Background: this toothed pulley turns the spline nut that rotates a robot's tool shaft. Zero is the nut's upper end face, and z points up.

- Nut: Ø36 seat below its end face, four M4 threads 8 mm deep on Ø30
- Shaft: Ø20, slides and turns with the nut through the middle
- Belt: 3GT profile, 3 mm pitch, 15 mm wide, running from z 11 to z 26; the other pulley has 20 teeth and flanges
- Ratio 3.6:1
- Torque up to 11 N m, in both directions, at up to 333 rpm
- Another pulley's hub begins at z 36
- Low inertia helps, as the direction changes all the time
- 800 a year

A ratio of 3.6 from 20 teeth means 72 teeth, 68 mm over the tips. Bar with 3GT grooves is sold ready-made in aluminium, so the pulley is sawn from it and turned, and no teeth need cutting.

A 3 mm deep recess of 36.03 mm centres it on the nut. Four screws pass an 8 mm web; at 11 N m each has to hold 11/0.015/4 = 183 N by friction, which is little for an M4.

The teeth run from z 9 to z 28, 2 mm past the belt on both sides. There are no flanges, since the small pulley guides the belt. Below the teeth the hub is only Ø46.

Inside, a Ø40 well takes the screw heads, which reach out to Ø37. Above it a Ø56 cup, 13 mm deep, takes off weight and leaves 4.8 mm under the grooves. The Ø22 bore clears the shaft by 1 mm.

The part in FreeCAD (millimetres):

```python
"""Spline pulley."""

import math
import FreeCAD as App
import Part
from FreeCAD import Vector

CLEAR = {3: 3.4, 4: 4.5, 5: 5.5, 6: 6.6, 8: 9, 10: 11}
LEAD_IN = 0.5
SLIP = 0.03  # play of spigots and seats


def circle_of(d, count, start=0):
    return [(d / 2 * math.cos(a), d / 2 * math.sin(a)) for a in (math.radians(start + k * 360 / count) for k in range(count))]


def tan(degrees):
    return math.tan(math.radians(degrees))


NUT_FLANGE_T = 6
SPLINE_NUT = dict(length=59, seat=36, out=23, taps=circle_of(30, 4, 45))
NUT_SEAT_H = 3
NOSE_SEAT = -26
BELT_PITCH = 3
PITCH_LINE = 0.38
PULLEY_GROOVE = (0.88, 1.2, 12)
ROLL_TEETH = (20, 72)
LONG_BELT = dict(length=456, z=14, width=15, teeth=ROLL_TEETH)


def pitch_r(teeth):
    return teeth * BELT_PITCH / 2 / math.pi


def tip_d(teeth):
    return round(2 * (pitch_r(teeth) - PITCH_LINE), 2)


PULLEY_RIM = 2
PINION_Z = LONG_BELT["z"] - PULLEY_RIM
PINION_L = LONG_BELT["width"] + 2 * PULLEY_RIM
SPLINE_FACE = NOSE_SEAT + NUT_FLANGE_T + SPLINE_NUT["out"]
SPLINE_HUB_D, SPLINE_WEB, SPLINE_WELL, SPLINE_CUP, SPLINE_CUP_DEPTH, PULLEY_BORE = 46, 8, 40, 56, 13, 22
Z_AXIS = Vector(0, 0, 1)


def bore(spots, z, d, depth):
    """Holes from the level z; a positive depth goes down, a negative one up."""
    way = Vector(0, 0, -1 if depth > 0 else 1)
    return [Part.makeCylinder(d / 2, abs(depth), Vector(x, y, z), way) for x, y in spots]


def half_section(corners):
    """The face of a round piece from its corners (diameter, z), or (diameter, z, chamfer)."""
    points = [Vector(d / 2, 0, z) for d, z in chamfered(corners)]
    return Part.Face(Part.makePolygon(points + points[:1]))


def chamfered(corners):
    out = []
    for k, (d, z, *size) in enumerate(corners):
        for other in (corners[k - 1], corners[(k + 1) % len(corners)]) if size else ():
            share = size[0] / math.hypot((other[0] - d) / 2, other[1] - z)
            out.append((d + (other[0] - d) * share, z + (other[1] - z) * share))
        out += [] if size else [(d, z)]
    return out


def tooth_corners(form):
    """The +y half of a round tooth that points to -x from x = 0: its root, the end of its flank, and its tip."""
    r, depth, lean = form
    flank = (r - depth - r * math.sin(math.radians(lean)), r * math.cos(math.radians(lean)))
    return (0.3, flank[1] + (0.3 - flank[0]) * tan(lean)), flank, (-depth, 0)


def round_tooth(form):
    root, flank, tip = tooth_corners(form)
    start, end = Vector(*flank, 0), Vector(flank[0], -flank[1], 0)
    arc = Part.Arc(start, Vector(*tip, 0), end).toShape()
    sides = Part.makePolygon([end, Vector(root[0], -root[1], 0), Vector(*root, 0), start])
    return Part.Face(Part.Wire([arc] + sides.Edges))


def grooves(teeth, z, length):
    """The round grooves of a 3GT pulley."""
    groove = round_tooth(PULLEY_GROOVE).extrude(Vector(0, 0, length))
    groove.translate(Vector(tip_d(teeth) / 2, 0, z))
    return [groove.rotated(Vector(0, 0, 0), Z_AXIS, (180 + k * 360) / teeth) for k in range(teeth)]


SPLINE_TEETH = (PINION_Z - SPLINE_FACE, PINION_Z + PINION_L - SPLINE_FACE)
SPLINE_PULLEY_SECTION = [
    (SPLINE_NUT["seat"] + SLIP, -NUT_SEAT_H, LEAD_IN), (SPLINE_HUB_D, -NUT_SEAT_H, LEAD_IN), (SPLINE_HUB_D, SPLINE_TEETH[0]), (tip_d(ROLL_TEETH[1]), SPLINE_TEETH[0], 0.3),
    (tip_d(ROLL_TEETH[1]), SPLINE_TEETH[1], 0.3), (SPLINE_CUP, SPLINE_TEETH[1], LEAD_IN), (SPLINE_CUP, SPLINE_TEETH[1] - SPLINE_CUP_DEPTH), (SPLINE_WELL, SPLINE_TEETH[1] - SPLINE_CUP_DEPTH),
    (SPLINE_WELL, SPLINE_WEB), (PULLEY_BORE, SPLINE_WEB), (PULLEY_BORE, 0), (SPLINE_NUT["seat"] + SLIP, 0)]

# the section starts in the middle of a groove, so that the seam splits no land
section = half_section(SPLINE_PULLEY_SECTION).rotated(Vector(0, 0, 0), Z_AXIS, 180 / ROLL_TEETH[1])
pulley = section.revolve(Vector(0, 0, 0), Z_AXIS, 360)
pulley = pulley.cut(grooves(ROLL_TEETH[1], SPLINE_TEETH[0], PINION_L))
pulley = pulley.cut(bore(SPLINE_NUT["taps"], 0, CLEAR[4], -SPLINE_WEB))

result = pulley
Part.show(result)
```
